This part ties a microscope's vertical scan drive to its stand; 120 a year. Datum: optical axis x = y = 0, y backward, z up from 380 mm above the bench.

Stand: face at y 93, z 40–194; M8 at x ±73, z 57 and 177; 8 mm dowels at x ±73, z 117.

Drive, in front, back faces at y 71:
- guide bed, 104 wide, z 42–392: M4 at x ±46, z 70, 170, 270, 370
- spindle blocks: M4 at x ±16, z 73 and 235
- motor bracket: M3 at x ±18.5, z 292
- read head: M3 at x 70, z 106 and 130
- spring post: M5 at x −88, z 280, pulled down by 33 N

A sheet housing lies behind, inner face y 88 above the stand: M3 at x ±70, z 279 and x ±40, z 215. A plug bracket takes M3 in the right edge, x 87, y 80.5, z 51.5 and 180.5. Wires cross behind the bed at z 150 and 297. Their clamps and the head cable's take one M3 each: in front at x ±74, z 156.5; in the right edge, x 87, y 75.5, z 142; and from above at x 82, y 82, z 290.

A jammed head loads the optical axis with up to 400 N.

The stand's face ends at z 194 but the bed reaches 392, so half of this plate stands free. Stiffness decides, not strength: 400 N at 93 mm is 37 N m, or about 155 N on each of two M8 screws 120 mm from the other pair.

I mill it from 6061-T6: the back first, then, clamped on it, the bed's seat and the dowel holes in one set-up. So the seat lies parallel to the stand's face, and the drive doesn't lean forward or back. The bed's M4 screws have 0.5 mm of play in their holes, so the bed is squared to the dowel holes before they are tightened. The plate is 22 mm thick and 174 wide where it is bolted. Above z 192 it steps to 17 mm, which makes room for the housing's rear wall, and narrows to the bed's 104 mm. Two short wings at z 268–290 reach the spring post and the housing's upper screws.

The M8 heads sink 8.5 mm, below the front face. Two pockets 12 mm deep behind the spindle and motor save about 0.45 kg. Grooves 6 and 8 mm deep let the wires pass behind the bed.

The part in build123d (millimetres):

```python
"""Column plate."""

import math
from build123d import *

UP, DOWN, LEFT, RIGHT, FRONT, BACK = (Vector(v) for v in ((0, 0, 1), (0, 0, -1), (-1, 0, 0), (1, 0, 0), (0, -1, 0), (0, 1, 0)))
CUT = Mode.SUBTRACT
LOW = (Align.CENTER, Align.CENTER, Align.MIN)
FAR = 700  # beyond every piece
PITCH = {2: 0.4, 2.5: 0.45, 3: 0.5, 4: 0.7, 5: 0.8, 6: 1, 8: 1.25}
CLEARANCE = {2: 2.4, 2.5: 2.9, 3: 3.4, 4: 4.5, 5: 5.5, 6: 6.6, 8: 9}
COUNTERBORE = {2: 4.5, 2.5: 5, 3: 6, 4: 8, 5: 10, 6: 11, 8: 15}
BRIDGE_Y = 98
BRIDGE_PLATE_T = 5
MOUNT_X, MOUNT_Z, DOWEL_Z = 73, (437, 557), 497  # four M8 and two dowels carry the scan drive; heights from the bench
DOCK_FLANGE = 1
DOCK_GAP = 6.5
DOCK_DEEP = 8
DOCK_ARM_Z = (51.5, 180.5)
HEAD_Z = 380
COLUMN_Y, COLUMN_Z, COLUMN_HALF = (71, 88), (42, 396), 52
COLUMN_PAD_HALF, COLUMN_PAD_TOP, COLUMN_WING_HALF, COLUMN_WING_Z = 87, 192, 96, (268, 290)
BED_Y = 42
BED_RIDGE_HALF = 30
BED_WINDOW_HALF = 22
BED_SCREWS = (46, (70, 170, 270, 370))
SCAN_GUIDE_Y = 52.5
COLUMN_POCKETS = (12, 8, 6)
WIRE_GROOVE_Z = 297
SADDLE_SCREW = 6.5
SADDLE_SPOT = Vector(82, 75.5, COLUMN_WING_Z[1])
CROSS_GROOVE_Z, CROSS_SADDLE_X = 150, 74  # the limit switches' wires cross behind the bed
LOOP_FIXED = Vector(COLUMN_PAD_HALF, 82, 142)
FOOT_BLOCK_Z = (66, 80)
THRUST_BLOCK_Z = (226, 244)
BLOCK_SCREW_X = 16
MOTOR_Z = 283
MOTOR_BRACKET_SCREW = (18.5, 52, 292)
CARRIAGE_HALF = 60
SCALE_Y = 44
READER_X = 70
READER_Z = 118
READER_SCREWS = 12
BALANCE_Z = (145, 280)
POST_L = 28
POST_M = 5
HOUSING_Y = (27, 91)
HOUSING_SCREWS = ((70, 279), (40, 215))


def tan(degrees):
    return math.tan(math.radians(degrees))


def both(*values):
    """Each value to either side of zero."""
    return [side * v for v in values for side in (-1, 1)]


def grid(xs, ys, zs):
    """Every point of these coordinates; each is a number or several."""
    xs, ys, zs = ([v] if isinstance(v, (int, float)) else v for v in (xs, ys, zs))
    return [Vector(x, y, z) for x in xs for y in ys for z in zs]


def row(middle, pitch, count):
    return [middle + (k - (count - 1) / 2) * pitch for k in range(count)]


def shifted(points, by):
    return [p + by for p in points]


def facing(way, points):
    """Places at the points, with their z axis that way."""
    across = BACK if abs(way.X) > 0.99 else RIGHT - way * way.X
    return [Plane(p, across, way).location for p in points]


def block(xs, ys, zs, r=0, about=Axis.Z, mode=Mode.ADD):
    """A block or pocket between limits, with the corners along one axis rounded."""
    (x0, x1), (y0, y1), (z0, z1) = sorted(xs), sorted(ys), sorted(zs)
    solid = Solid.make_box(x1 - x0, y1 - y0, z1 - z0, Plane((x0, y0, z0)))
    add(solid.fillet(r, solid.edges().filter_by(about)) if r else solid, mode=mode)


def boss(points, way, d, length, mode=Mode.ADD):
    with Locations(*facing(way, points)):
        Cylinder(d / 2, length, align=LOW, mode=mode)


def bore(points, way, d, depth):
    boss(points, way, d, depth, CUT)


def drill(points, way, d, depth):
    """Blind holes that end in the drill's point."""
    bore(points, way, d, depth)
    with Locations(*facing(way, [p + way * depth for p in points])):
        Cone(d / 2, 0, d / 2 / tan(59), align=LOW, mode=CUT)


def tap(points, way, m, depth):
    """Blind threads, with the core drilled three pitches further."""
    bore(points, way, m, depth)
    drill(points, way, m - PITCH[m], depth + 3 * PITCH[m])


def clear(points, way, m, depth, sink=0):
    """Clearance holes, counterbored for cap screws by sink."""
    bore(points, way, CLEARANCE[m], depth)
    if sink:
        bore(points, way, COUNTERBORE[m], sink)


def outline(plane, corners):
    """A closed sketch through corners (u, v) or (u, v, radius)."""
    with BuildSketch(plane) as sketch:
        with BuildLine():
            Polyline(*[c[:2] for c in corners], close=True)
        make_face()
        for corner in corners:
            if len(corner) > 2 and corner[2] > 0:
                fillet(sketch.vertices().sort_by_distance((*corner[:2], 0))[0], corner[2])
    return sketch.sketch


def prism(axis, span, corners, mode=Mode.ADD):
    """An outline drawn across an axis and extruded along it: (y, z) for x, (x, z) for y, (x, y) for z."""
    plane, way = {"x": (Plane.YZ, RIGHT), "y": (Plane.XZ, BACK), "z": (Plane.XY, UP)}[axis]
    extrude(outline(Plane(way * min(span), plane.x_dir, plane.z_dir), corners), amount=max(span) - min(span), dir=way, mode=mode)


def mirrored(corners):
    """A half outline and its other side."""
    return [*corners, *((-c[0], *c[1:]) for c in reversed(corners))]


MOUNT_SPOTS, DOWEL_SPOTS = grid(both(MOUNT_X), BRIDGE_Y, MOUNT_Z), grid(both(MOUNT_X), BRIDGE_Y, DOWEL_Z)
BED_FACE = SCAN_GUIDE_Y + 0.5
BLOCK_FRONT = BED_Y + 0.5
MOUNT_Y = BRIDGE_Y - BRIDGE_PLATE_T
BED_SPOTS = grid(both(BED_SCREWS[0]), BED_FACE, BED_SCREWS[1])
FOOT_BLOCK_SPOTS, THRUST_BLOCK_SPOTS = (grid(both(BLOCK_SCREW_X), BLOCK_FRONT, sum(zs) / 2) for zs in (FOOT_BLOCK_Z, THRUST_BLOCK_Z))
MOTOR_BRACKET_SPOTS = grid(both(MOTOR_BRACKET_SCREW[0]), *MOTOR_BRACKET_SCREW[1:])
READER_SPOTS = grid(READER_X, SCALE_Y - 7, row(READER_Z, 2 * READER_SCREWS, 2))
HOUSING_SPOTS = [p for x, z in HOUSING_SCREWS for p in grid(both(x), HOUSING_Y[1], z)]
SADDLES = [Plane(SADDLE_SPOT), *(Plane((x, COLUMN_Y[0], CROSS_GROOVE_Z), RIGHT, FRONT) for x in both(CROSS_SADDLE_X))]
FIXED_CLAMP = Plane(LOOP_FIXED, UP, RIGHT)
UPPER_POST = Vector(-CARRIAGE_HALF - POST_L, COLUMN_Y[0], BALANCE_Z[1])
PLUG_Y = MOUNT_Y - 2 * DOCK_FLANGE - DOCK_GAP
DOCK_ARM_SPOTS = grid(COLUMN_PAD_HALF, PLUG_Y - DOCK_DEEP / 2, DOCK_ARM_Z)


def at_y(points, y):
    return [Vector(p.X, y, p.Z) for p in points]


def saddle_screw(saddle):
    return saddle.from_local_coords(BACK * SADDLE_SCREW)


front, (low, top) = COLUMN_Y[0], COLUMN_Z
with BuildPart() as plate:
    prism("y", (front, MOUNT_Y), mirrored([(COLUMN_PAD_HALF, low, 6), (COLUMN_PAD_HALF, COLUMN_PAD_TOP, 6), (COLUMN_HALF, COLUMN_PAD_TOP, 8), (COLUMN_HALF, COLUMN_WING_Z[0], 8),
                                           *((COLUMN_WING_HALF, z, 6) for z in COLUMN_WING_Z), (COLUMN_HALF, COLUMN_WING_Z[1], 8), (COLUMN_HALF, top, 3)]))
    block(both(FAR), (COLUMN_Y[1], FAR), (COLUMN_PAD_TOP, FAR), mode=CUT)
    for zs in ((FOOT_BLOCK_Z[1] + 6, THRUST_BLOCK_Z[0] - 6), (MOTOR_Z + 22, top - 16)):
        block(both(BED_RIDGE_HALF + 4), (front, front + COLUMN_POCKETS[0]), zs, 8, Axis.Y, CUT)
    block((BED_WINDOW_HALF + 1, COLUMN_WING_HALF), (front, front + COLUMN_POCKETS[1]), (WIRE_GROOVE_Z - 4, WIRE_GROOVE_Z + 4), 3, Axis.Y, CUT)  # the motor's wires
    block((BED_WINDOW_HALF + 1, BED_RIDGE_HALF + 8), (front, front + COLUMN_POCKETS[1]), (WIRE_GROOVE_Z - 4, MOTOR_Z + 40), 3, Axis.Y, CUT)
    clear(at_y(shifted(MOUNT_SPOTS, DOWN * HEAD_Z), front), BACK, 8, MOUNT_Y - front, 8.5)
    bore(at_y(shifted(DOWEL_SPOTS, DOWN * HEAD_Z), front), BACK, 8.02, MOUNT_Y - front)
    tap(at_y(BED_SPOTS + FOOT_BLOCK_SPOTS + THRUST_BLOCK_SPOTS, front), BACK, 4, 9)
    tap([UPPER_POST], BACK, POST_M, 9)
    tap(at_y(MOTOR_BRACKET_SPOTS + READER_SPOTS, front), BACK, 3, 8)
    tap(at_y(HOUSING_SPOTS, COLUMN_Y[1]), FRONT, 3, 7)
    block(both(CROSS_SADDLE_X - 10), (front, front + COLUMN_POCKETS[2]), row(CROSS_GROOVE_Z, 16, 2), 3, Axis.Y, CUT)
    for saddle in (*SADDLES, FIXED_CLAMP):
        tap([saddle_screw(saddle)], -saddle.z_dir, 3, 7)
    tap(DOCK_ARM_SPOTS, LEFT, 3, 8)

result = plate.part
```
